Between a robot's shoulders and head stands a bare steel channel with cables in it. Cover it.

Datum: the shoulder's top face, on the centre line, where the channel's rear face passes through it.
- The channel leans forward 29°. It is 151.6 mm wide and 48 mm deep, with its web to the rear. A window 88 mm wide is cut in the middle of the web, from below the shoulder to 208 mm up the slope.
- It has captive M4 nuts in the rear face, 98 mm up the slope at x ±57.
- The shoulder's opening to be hidden runs from 83 mm ahead of the datum to 3 mm behind it, 155 mm wide.
- The head's flat back passes through a point 125 mm ahead and 217 mm above, and leans back 35°.
- The cover goes on from above before the head.

It carries nothing but the touch of a hand. Painted; 120 a year, with no tool of its own if possible.

All four walls can be flat, so the cover needs no mould. One 3 mm ABS sheet is routed to shape, hot-bent at four corners and painted.

It is 162 mm wide outside and 156 inside, so it slides down over the 151.6 mm channel with 2.2 mm on each side and still hides the sides of the shoulder's opening. The foot is cut level and lies on the shoulder all round. At the rear its outside ends 3.4 mm behind the datum, 0.4 mm past the opening. A square-cut foot that clears the shoulder would end 1.6 mm above it and 2.5 mm behind the datum, and leave a slit of 0.5 mm open. The sheet is routed 2 mm long at the foot, and sanded level there between bending and painting. The rear wall lies on the channel and leans with it at 29°. The front wall leans 23° and starts just ahead of the opening, so the neck narrows toward the head. The top edge is cut to the 35° slope of the head's back; it stays 1 mm short of the head in front. At the rear, where it is cut square to the wall, it stays 2.6 mm short outside and 1.3 mm inside. If it touched the head in front, the front wall would have no play between shoulder and head, and paint or a bend that is slightly off could keep the head from seating.

The sheet's two ends meet in a 0.6 mm seam down the middle of the rear, where visitors in front don't see it. One M4 screw on each side of the seam holds the sheet on the channel beside its window, so the joint needs no glue. Each end reaches 57 mm past its screw, the last 44 over the window. Taken as a strip 50 mm wide, it gives 2.5 mm under a touch of 10 N and springs back. The upright corners have a 6 mm outside radius.

The model, in build123d:

```python
"""Neck cover. One sheet wrapped round the channel.

The origin lies on the floor and y points to the rear; the brief's datum is at y = 143.6, z = 1184.
"""

import math
from build123d import *

WALL = 3
SEAM = 0.3
CLEAR = {2: 2.4, 3: 3.4, 4: 4.5, 5: 5.5, 6: 6.6, 8: 9}  # clearance holes for screws
DECK_Z = 1184
NECK_W, NECK_Y, NECK_REAR, NECK_LEAN, NECK_EDGE = 162, 55, 147, (23, 29), 6
HEAD_Y, HEAD_Z, HEAD_LEAN = -51, 1450, 35
HEAD_T = 85
NECK_SCREW = (57, 100)


def sin(angle):
    return math.sin(math.radians(angle))


def cos(angle):
    return math.cos(math.radians(angle))


def tan(angle):
    return math.tan(math.radians(angle))


def facing(origin, normal, across=(1, 0, 0)):
    """The place whose z is normal."""
    normal = Vector(normal).normalized()
    across = Vector(0, 1, 0) if abs(normal.dot(Vector(across))) > 0.99 else Vector(across)
    return Plane(origin, across - normal * across.dot(normal), normal).location


FACE = Location((0, HEAD_Y, HEAD_Z), (90 - HEAD_LEAN, 0, 0))


def spot(place, x, y, z=0):
    return (place * Pos(x, y, z)).position


def side_view(place, v, w):
    point = spot(place, 0, v, w)
    return point.Y, point.Z


def meet(a, lean_a, b, lean_b):
    """Where two lines cross; each leans from the upright, toward the rear."""
    run = ((b[0] - a[0]) * cos(lean_b) - (b[1] - a[1]) * sin(lean_b)) / sin(lean_a - lean_b)
    return a[0] + run * sin(lean_a), a[1] + run * cos(lean_a)


def corners_of(corners, closed):
    for k, (x, y, *radius) in enumerate(corners):
        here = Vector(x, y)
        come = here - Vector(*corners[k - 1][:2])
        go = Vector(*corners[(k + 1) % len(corners)][:2]) - here
        if not closed:
            come, go = (go if k == 0 else come), (come if k == len(corners) - 1 else go)
        yield here, come.normalized(), go.normalized(), sum(radius)


def outline(corners):
    """The face inside an outline."""
    ends, edges = [], []
    for here, come, go, radius in corners_of(corners, True):
        half = come.get_angle(go) / 2
        ends.append((here - come * radius * tan(half), here + go * radius * tan(half)))
        if radius:
            middle = here + (go - come).normalized() * radius * (1 / cos(half) - 1)
            edges.append(Edge.make_three_point_arc(ends[-1][0], middle, ends[-1][1]))
    edges += [Edge.make_line(a[1], b[0]) for a, b in zip(ends, ends[1:] + ends[:1]) if (a[1] - b[0]).length > 1e-6]
    face = Face(Wire(edges))
    return face if face.normal_at().Z > 0 else -face


def across(face, start, end):
    """A side view (y, z), extruded along x."""
    return Solid.extrude(Plane.YZ.offset(start) * face, (end - start, 0, 0))


def pierce(places, diameter, reach=12):
    """Holes through the wall that the places lie on."""
    with Locations(*places):
        Cylinder(diameter / 2, reach, mode=Mode.SUBTRACT)


NECK_WEB = facing((0, NECK_REAR, DECK_Z), (0, cos(NECK_LEAN[1]), sin(NECK_LEAN[1])), (-1, 0, 0)) * Pos(0, 0, -WALL)  # inside the cover's rear wall
NECK_SCREWS = [NECK_WEB * Pos(x, NECK_SCREW[1], 0) for x in (-NECK_SCREW[0], NECK_SCREW[0])]

lines, gaps = [((y, DECK_Z), -lean) for y, lean in zip((NECK_Y, NECK_REAR), NECK_LEAN)], (1, 2.6)  # gaps under the head, at the cover's outside: front, rear
foot = [meet(*line, (0, DECK_Z - WALL), 90) for line in lines]  # runs on below the shoulder, to be cut level
top = [meet(*line, side_view(FACE, 0, -HEAD_T - gap), HEAD_LEAN) for line, gap in zip(lines, gaps)]
with BuildPart() as form:
    add(across(outline([*foot, *reversed(top)]), -NECK_W / 2, NECK_W / 2))
    fillet([e for e in form.edges() if e.bounding_box().size.Z > 100], NECK_EDGE)
with BuildPart() as neck:
    add(Solid.thicken(Shell([face for face in form.faces() if face.bounding_box().size.Z > 100]), -WALL))
    split(bisect_by=Plane.XY.offset(DECK_Z))  # the foot lies flat on the shoulder
    with Locations(NECK_WEB * Pos(0, NECK_SCREW[1], 0)):
        Box(2 * SEAM, 400, 4 * WALL, mode=Mode.SUBTRACT)
    pierce(NECK_SCREWS, CLEAR[4])

result = neck.part
```
